- **Job:** roll control on the left wing of a 360 g model airplane that flies at up to 9 m/s (49 Pa).
- **Datum:** X runs from the centre line to the left tip, Y aft, Z up from the wing's top face. Sizes in mm.
- **Wing:** 9 thick. Its rear edge runs from (65, 45.5) to (432, -0.5), and its underside leans 30° forward from there. The hinge axis lies in the top face, 0.5 behind that edge.
- **Fuselage deck:** its side runs from (65, 45.5) to (57.8, 149), and must not be touched.
- **Hinge:** two clear tapes back to back, 19 wide and 364 long. One lies on the top faces; the other is folded into the V, sticks to 8 of each slanted face, and meets the first in the gap. They hold on EPP over a coat of contact cement for polyolefins.
- **Throw:** 40° down, 42.5° up.
- **Horn:** stands on top at X 83. Its tab is 1.5 thick and 5 deep, and reaches from 11 to 48 behind the hinge.
- **Load:** up to 0.12 N m about the hinge.
- **Size:** at least 0.03 m² of area, at most 12 g.
- **Number:** 5 a year.

Area and mass together decide the material. EPP foam of 30 kg/m³ in the wing's own 9 mm thickness gives 0.034 m² × 9 mm × 30 kg/m³ = 9 g. The blank is laser-cut, and a router then makes the bevel, the slit and the soft edges.

The chord falls from about 101 mm at the root to 83.5 mm at the tip. The root edge keeps 1.5 mm off the deck's side, and the front edge stands 0.5 mm behind the hinge axis, which leaves a 1 mm gap to the wing.

The front edge is bevelled 30° from below, leaving a lip about 1 mm high at the top face. With the wing's own 30° the V opens to 60°, so 20° remain at full down throw.

A slit 1.5 mm wide and 5 mm deep takes the horn's tab and leaves 4 mm of foam under it. Tip and trailing edge are rounded by 2 mm.

The model, in CadQuery:

```python
"""Left aileron. X and Y are the brief's; Z counts from the underside, so that the top face, the brief's Z 0, lies at Z 9."""

import math
import cadquery as cq

foam = 9
edge_r = 2                      # soft free edges
hinge_gap, hinge_vee, vee_depth = 1, 60, 8.9   # V groove in the hidden face of each hinge
end_gap = 1.5                   # beside a control surface
half_span = 432
deck_half = 65
waist_half = 38
root_hinge, tip_hinge = 46, 0
root_trail, tip_trail = 149, 84
tail_root_lead = 435
ply = 1.5
horn_sunk = 5
horn_l = 54
horn_tab = (11, 6)              # from the hinge, and from the horn's tail
aileron_horn_x = 83
corner_r = 3


def between(u, u0, v0, u1, v1):
    return v0 + (v1 - v0) * (u - u0) / (u1 - u0)


half_gap = hinge_gap / 2
rear_joint = root_hinge - half_gap


def deck_side(y):
    return between(y, rear_joint, deck_half, tail_root_lead, waist_half)


def aileron_hinge(x):
    return between(x, deck_half, root_hinge, half_span, tip_hinge)


aileron_vee = [(deck_half + end_gap / 2, aileron_hinge(deck_half + end_gap / 2)), (half_span + 6, aileron_hinge(half_span + 6))]
aileron_edge = [(half_span, tip_hinge + half_gap), (half_span, tip_trail), (deck_side(root_trail) + end_gap, root_trail)]
aileron_outline = aileron_edge + [(deck_half + end_gap, aileron_hinge(deck_half + end_gap) + half_gap)]


def slot(a, b, width, z=0):
    """A slot whose end arcs are centred on a and b."""
    dx, dy = b[0] - a[0], b[1] - a[1]
    return (
        cq.Workplane("XY", origin=((a[0] + b[0]) / 2, (a[1] + b[1]) / 2, z))
        .slot2D(math.hypot(dx, dy) + width, width, math.degrees(math.atan2(dy, dx)))
    )


def hinge_groove(a, b):
    width = 2 * vee_depth * math.tan(math.radians(hinge_vee / 2))
    return slot(a, b, width).extrude(vee_depth - 0.4, taper=hinge_vee / 2)


def horn_slit():
    """A round-ended slit in the upper face for the horn's tab, square to the hinge."""
    axis = cq.Vector(half_span - deck_half, tip_hinge - root_hinge, 0).normalized()
    ends = [(aileron_horn_x - axis.y * s, aileron_hinge(aileron_horn_x) + axis.x * s)
            for s in (horn_tab[0], horn_l - horn_tab[1])]
    return slot(*ends, ply, foam - horn_sunk).extrude(horn_sunk)


def is_free(edge):
    """True for edges clear of the hinge and of the side next to the deck."""
    c = edge.Center()
    return c.x > deck_half and c.y > aileron_hinge(c.x) + hinge_gap


aileron = (
    cq.Workplane("XY")
    .polyline(aileron_outline)
    .close()
    .extrude(foam)
    .edges(cq.selectors.NearestToPointSelector((half_span, tip_trail, foam / 2)))
    .fillet(corner_r)
)
aileron = aileron.faces("|Z").edges().filter(is_free).fillet(edge_r)
aileron = aileron.cut(hinge_groove(*aileron_vee)).cut(horn_slit())

result = aileron
```
